An air valve rides on a robot's forging tongs, with a red-hot blank ahead of it. It needs a carrier that also shades it and the start of its hoses. x runs forward from the tongs' rear face, y across.

- Frame: two flat edges, 150 mm wide and level, with M6 threads at x = 10 and 225, y = ±22. The round flange that the tongs' rear face is screwed to rises 15 mm above them.
- Valve: body 92 × 34 mm; 172 long with its coils, and 53 high with its fittings. Two M4 screws stand 68 mm apart lengthwise and 20 across. It may sit anywhere between the frame's edges.
- Two air fittings, up to 28 mm thick, rise between the edges at x = 51 and 187, y = 0.
- The tongs' mounting screws, M10 × 25 at y = ±40, are put in from above. They lie lengthwise as they pass, from x = 25 to 61.
- The blank, of steel and up to 30 kg, lies across the tongs at x = 617, below the level of the frame's edges.
- Scale and spray.

300 are needed a year.

One bent sheet can be both shelf and screen. It is 304 stainless, 4.76 mm thick and left bright: it resists scale and spray, and throws back radiant heat without paint that would burn. The thickness also has room for nearly seven turns of M4 thread to hold the valve, so no nuts are needed.

The shelf is 138 mm wide at its rear end. It is bolted to both frame edges and turns up at x = 257, still 355 mm from the blank's centre. The upstand reaches 95 mm. The valve's fittings end at 58, so the first 37 mm of hose are shaded too. Past an upstand alone, no wider than the frame, long blanks would still shine in from the sides: beyond some 200 mm they would reach the valve, and 30 kg of steel 100 mm thick is 490 mm long. A wider one would not do, as the blank lies lower and would shine in under its wings. So the shelf's two sides are turned up as well, 95 mm high, from x = 64 to 2 mm short of the upstand. Over these walls it measures 160 mm, as does the upstand, which leaves 10 mm beside the valve. They stand 37 mm higher than its fittings, so they shade it from blanks of any length, but for small notches where the bends meet and the 2 mm gaps behind the upstand.

The valve sits at x = 150, 48 mm to one side, to leave the middle free. A T-shaped window passes both air fittings there. Its wide end, 116 mm across, lets the tongs' mounting screws and their key through.

Laser cutting makes outline, holes and window at once. The three bends have a 5 mm inside radius and need no special tool. The sides are bent last, and the gaps let them pass the upstand.

The shelf's rear edge lies at x = 1. The screw holes have 0.3 mm of play, so an edge flush with the tongs' rear face could stand proud and keep the tongs from seating on their flange.

CAD program (CadQuery, mm):

```python
"""Heat shield."""

import cadquery as cq

CLEAR = {3: 3.4, 4: 4.5, 5: 5.5, 6: 6.6, 8: 9, 10: 11, 12: 13.5, 16: 17.5, 24: 26}
LID_SHEET = 4.76
GRIP_WIDE = 150
GRIP_PLATE = 20
BULKHEAD_AT = 215

SHIELD_SCREWS = [(0, -22), (0, 22)]

FRAME_AT = (GRIP_PLATE / 2, BULKHEAD_AT + GRIP_PLATE / 2)
VALVE_AT, VALVE_SIDE, VALVE_SCREWS = 150, 48, [(-34, -10), (34, 10)]
VALVE_THREAD = 4
SHIELD_HOLES = [(z, y) for z in FRAME_AT for _, y in SHIELD_SCREWS]
SHIELD_FLAT, SHIELD_WIDE, SHIELD_HIGH, SHIELD_BEND, SHIELD_CORNER = 252, GRIP_WIDE + 10, 95, 5, 8  # its bright upstand and sides shade valve and hoses from the billet
SHIELD_REAR, SHIELD_SIDES_AT, SHIELD_GAP = 1, 64, 2  # clear of the tongs' flange; clear of their screws; between sides and upstand
SHIELD_NOTCH = SHIELD_BEND + LID_SHEET + 1  # from the outside faces, where two bends meet
SHIELD_WINDOW = [(24, -58), (62, -58), (62, -20), (208, -20), (208, 30), (62, 30), (62, 58), (24, 58)]  # for the fittings, and a key on the tongs' screws


def notch(x0, x1, y0, y1):
    """Takes away the foot of a bend, so that it stays clear of the next one."""
    return cq.Workplane("XY").box(x1 - x0, y1 - y0, SHIELD_NOTCH + 1, centered=False).translate((x0, y0, -1))


back, front = SHIELD_FLAT + SHIELD_BEND, SHIELD_FLAT + SHIELD_BEND + LID_SHEET
half, inside = SHIELD_WIDE / 2, SHIELD_WIDE / 2 - LID_SHEET
section = [(SHIELD_REAR, 0), (front, 0), (front, SHIELD_HIGH), (back, SHIELD_HIGH), (back, LID_SHEET), (SHIELD_REAR, LID_SHEET)]
wall = [(half, 0), (half, SHIELD_HIGH), (inside, SHIELD_HIGH), (inside, LID_SHEET)]

sides = (
    cq.Workplane("YZ")
    .workplane(offset=SHIELD_SIDES_AT)
    .polyline(wall + [(-y, z) for y, z in wall[::-1]])
    .close()
    .extrude(back - SHIELD_GAP - SHIELD_SIDES_AT)
    .edges("|X").edges(">>Z[1]").fillet(SHIELD_BEND)
    .edges("|X").edges("<Z").fillet(SHIELD_BEND + LID_SHEET)
    .edges("|Y").edges(">Z").fillet(SHIELD_CORNER)
    .cut(notch(front - SHIELD_NOTCH, front, -half - 1, half + 1))
)

part = (
    cq.Workplane("XZ")
    .polyline(section)
    .close()
    .extrude(half, both=True)
    .edges(cq.selectors.NearestToPointSelector((back, 0, LID_SHEET))).fillet(SHIELD_BEND)
    .edges(cq.selectors.NearestToPointSelector((front, 0, 0))).fillet(SHIELD_BEND + LID_SHEET)
    .cut(notch(0, front + 1, -half - 1, SHIELD_NOTCH - half))
    .cut(notch(0, front + 1, half - SHIELD_NOTCH, half + 1))
    .edges("(|Z and <X) or (|X and >Z)").fillet(SHIELD_CORNER)
    .union(sides)
)

window = cq.Workplane("XY").polyline(SHIELD_WINDOW).close().extrude(LID_SHEET).edges("|Z").fillet(8)
holes = cq.Workplane("XY").pushPoints(SHIELD_HOLES).circle(CLEAR[6] / 2).extrude(LID_SHEET)
tapped = (
    cq.Workplane("XY")
    .pushPoints([(VALVE_AT + x, y - VALVE_SIDE) for x, y in VALVE_SCREWS])
    .circle(VALVE_THREAD / 2)
    .extrude(LID_SHEET)
)

result = part.cut(holes).cut(window).cut(tapped)
```
